Under a quadcopter's frame hangs a housing for battery, floor sensor and power button. Datum: craft's centre, nose to −y, z up.

- Frame: underside z −20; 1.7 mm screws at (±17.6, ±11.5), 2 mm holes at (±16.8, −7.8).
- Battery, from below: 28 mm wide, y −23 to 36.7, z −43.2 to −20.3; above z −41.9 its sides and ends lean in by 0.6°. Two 14 mm wide spring leaves at y 2 reach x ±16.7; their barbs reach ±18.05 and must hang at z −22.9. Finger grips stand out to ±19.4 between z −33.5 and −27.
- Sensor at (3.6, −28.1): board 14 × 6.5 mm, underside z −38, holes 5.2 mm either side, 4 mm lens down to z −42.4.
- Button at (−10.6, −28.1): 5 mm, with a 6.7 mm sleeve 7 mm high.
- A 1.6 mm wide lead enters at x 0 from a duct ending at y −33.3.
- Wire covers have corners at (±15.9, ±20.2).

The battery pulls 13 N in hard landings. 100,000 yearly.

Holding 13 N of battery is the main task. The barbs hang on two ledges, 3 mm wide and 1.6 mm thick, across slots of 14.4 mm. Each takes 6.5 N; as a simple beam that is 23 N mm over 1.28 mm³, about 18 MPa, roughly half of what ABS bears. The slots run down to the belly, so the grips stay within reach.

The well has 0.25 mm of play a side and a mouth that flares by 0.5 mm, so the battery finds its way in. Wings 2 mm thick carry the four screws, and two 1.8 mm pegs place the bay.

In the nose, two bosses hold the sensor over a 4.4 mm window. A short wall beside the button's 5.4 mm hole completes its guide, and a 1.8 mm slot lets the lead in. The sides stay 31 mm wide to clear the wire covers. It is injection moulded; the well opens downward and the nose upward, so a two-part mould forms both.

The part in CadQuery (millimetres):

```python
"""Battery bay."""

import math
import cadquery as cq

DRAFT, DEEP_DRAFT = 0.7, 0.6
WALL = 1.1
PILOT_14 = 1.1
BOSS_14 = 3.2
CLEAR_17 = 1.9
FRAME_Z = -20
BODY_W, BODY_L, BODY_CORNER = 31, 66, 3
BULGE = (20, 20)
BODY_SCREWS = [(x * 17.6, y * 11.5) for x in (1, -1) for y in (1, -1)]
BELLY_Z, BAY_END, BAY_END_DROP = -42.5, 38.2, 4
WING_L, WING_T = 29, 2
BAY_NOTCH_W, BAY_NOTCH_H = 1, 3
BAY_PLAY, BAY_MOUTH = 0.25, (0.5, 1.5)
BAY_PEGS, PEG_D, PEG_H = [(16.8, -7.8), (-16.8, -7.8)], 1.8, 2
KEEPER_X, KEEPER_Z = 17, (-24.5, -22.9)
NOSE_Y, NOSE_ROOM = -28.1, 7.1  # middle and length of the nose's floor
FLOW_X = 3.6
FLOW_Z = -38
FLOW_LENS_D = 4
FLOW_SCREWS = [(FLOW_X + k * 5.2, NOSE_Y) for k in (1, -1)]
BUTTON_AT = (-10.6, NOSE_Y)
BUTTON_D = 5
SLEEVE_H = 7
PACK_W = 28
PACK_Y = (-23, 36.7)
PACK_Z = (-43.2, -20.3)
PACK_CORNER = 2.2
LID_T = 1.3
RIM_OF_PACK = PACK_Z[0] + LID_T
LEAF_Y = 2
LEAF_W = 14
BARB_HOLD = 1.05
DUCT_Z = -21.8
DUCT_BORE = 1.8


def pegs(points, d, z0, z1, draft=0.0):
    """Round bosses or holes from z0 to z1; with draft they narrow toward z1."""
    high, way = abs(z1 - z0), cq.Vector(0, 0, math.copysign(1, z1 - z0))
    far = d / 2 - high * math.tan(math.radians(draft))
    foot = cq.Vector(0, 0, 0)
    if draft:
        peg = cq.Solid.makeCone(d / 2, far, high, foot, way)
    else:
        peg = cq.Solid.makeCylinder(d / 2, high, foot, way)
    return cq.Workplane("XY", origin=(0, 0, z0)).pushPoints(points).eachpoint(lambda loc: peg.moved(loc), True)


def slab(x, y, z, draft=0.0, corner=0.0):
    """A block between two values of x, y and z, with round corners if asked; with draft it narrows toward the second z."""
    way = math.copysign(1, z[1] - z[0])
    foot = cq.Plane(origin=(sum(x) / 2, sum(y) / 2, z[0]), xDir=(1, 0, 0), normal=(0, 0, way))
    plan = oblong(abs(x[1] - x[0]), abs(y[1] - y[0]), corner)
    return cq.Workplane(foot).placeSketch(plan).extrude(abs(z[1] - z[0]), taper=draft)


def about(middle, size):
    return middle - size / 2, middle + size / 2


def slope(height, draft=DEEP_DRAFT):
    return abs(height) * math.tan(math.radians(draft))


def oblong(width, length, corner=0.0):
    """A centred plan, with round corners if asked."""
    plan = cq.Sketch().rect(width, length)
    return plan.vertices().fillet(corner).reset() if corner else plan


def pack_plan(z, inset=0.0, corner=PACK_CORNER):
    """The outline of the battery's shell at height z."""
    inset += slope(max(0, z - RIM_OF_PACK))
    plan = oblong(PACK_W - 2 * inset, PACK_Y[1] - PACK_Y[0] - 2 * inset, corner - inset)
    return plan.moved(cq.Location(cq.Vector(0, sum(PACK_Y) / 2, z)))


def bay_form():
    form = slab(about(0, BODY_W), (-BODY_L / 2, BAY_END), (FRAME_Z, BELLY_Z), DEEP_DRAFT, BODY_CORNER)
    wings = slab(about(0, 2 * BULGE[0]), about(0, WING_L), (FRAME_Z, FRAME_Z - WING_T))
    # keepers of the battery's latches
    keepers = slab(
        about(0, 2 * BULGE[0]),
        (LEAF_Y - LEAF_W / 2 - 2, LEAF_Y + LEAF_W / 2 + 0.7),
        (FRAME_Z - WING_T, KEEPER_Z[0]),
        DRAFT,
    )
    return form.union(wings).union(keepers)


def well_form():
    """The room of the battery and its two leaves, with a flared mouth"""
    well = (
        cq.Workplane("XY")
        .placeSketch(
            pack_plan(BELLY_Z, -BAY_PLAY - BAY_MOUTH[0]),
            pack_plan(BELLY_Z + BAY_MOUTH[1], -BAY_PLAY),
            pack_plan(FRAME_Z, -BAY_PLAY),
        )
        .loft(ruled=True)
    )
    leaves = slab(
        about(0, 2 * (KEEPER_X + slope(KEEPER_Z[1] - BELLY_Z))),
        about(LEAF_Y, LEAF_W + 0.8),
        (BELLY_Z, FRAME_Z),
        DEEP_DRAFT,
    )
    return well.union(leaves)


def bay_step():
    """What is cut off the top of the bay's rear end, which drops by 4 mm."""
    return (
        cq.Workplane("YZ")
        .polyline([
            (BODY_L / 2 - 2, FRAME_Z),
            (BODY_L / 2 + 1, FRAME_Z - BAY_END_DROP),
            (BAY_END + 1, FRAME_Z - BAY_END_DROP),
            (BAY_END + 1, FRAME_Z),
        ])
        .close()
        .extrude(BODY_W, both=True)
    )


side, floor = BODY_W / 2, BELLY_Z + WALL

# less the flow sensor's bosses and the wall that guides the button
nose = (
    slab(
        about(0, 2 * (NOSE_ROOM / 2 - BUTTON_AT[0])),
        about(NOSE_Y, NOSE_ROOM),
        (floor, FRAME_Z),
        -DEEP_DRAFT,
        BODY_CORNER - WALL,
    )
    .cut(pegs(FLOW_SCREWS, BOSS_14, floor, FLOW_Z, DRAFT))
    .cut(slab(
        about(BUTTON_AT[0] + (NOSE_ROOM + WALL) / 2, WALL),
        about(NOSE_Y, 2 * NOSE_ROOM),
        (floor, floor + SLEEVE_H + 1),
        DEEP_DRAFT,
    ))
)

bay = bay_form().cut(well_form()).cut(nose).cut(bay_step())
# room for the barbs
bay = bay.cut(slab(about(0, 2 * (KEEPER_X + BARB_HOLD + 0.35)), about(LEAF_Y, LEAF_W + 0.6), (FRAME_Z, KEEPER_Z[1])))
for k in (1, -1):
    notch_z = (FRAME_Z, FRAME_Z - BAY_NOTCH_H)
    bay = bay.cut(slab(about(k * (side - 4), BAY_NOTCH_W), about(-BODY_L / 2, 2 * WALL + 0.6), notch_z, DRAFT))
    for y in (-BODY_L / 2 + 3.8, -BODY_L / 2 + 6):
        bay = bay.cut(slab(about(k * side, 2 * WALL + 0.6), about(y, BAY_NOTCH_W), notch_z, DRAFT))
bay = (
    bay.cut(slab(about(0, DUCT_BORE), about(-BODY_L / 2, 2 * WALL + 0.6), (FRAME_Z, DUCT_Z)))
    .cut(pegs(BODY_SCREWS, CLEAR_17, FRAME_Z, FRAME_Z - WING_T))
    .union(pegs(BAY_PEGS, PEG_D, FRAME_Z, FRAME_Z + PEG_H))
    .edges(">Z")
    .chamfer(0.4)
    .cut(pegs(FLOW_SCREWS, PILOT_14 + 0.05, FLOW_Z, BELLY_Z + 0.8, DRAFT))
    .cut(pegs([(FLOW_X, NOSE_Y)], FLOW_LENS_D + 0.4, BELLY_Z, floor))
    .cut(pegs([BUTTON_AT], BUTTON_D + 0.4, BELLY_Z, floor))
)

result = bay
```
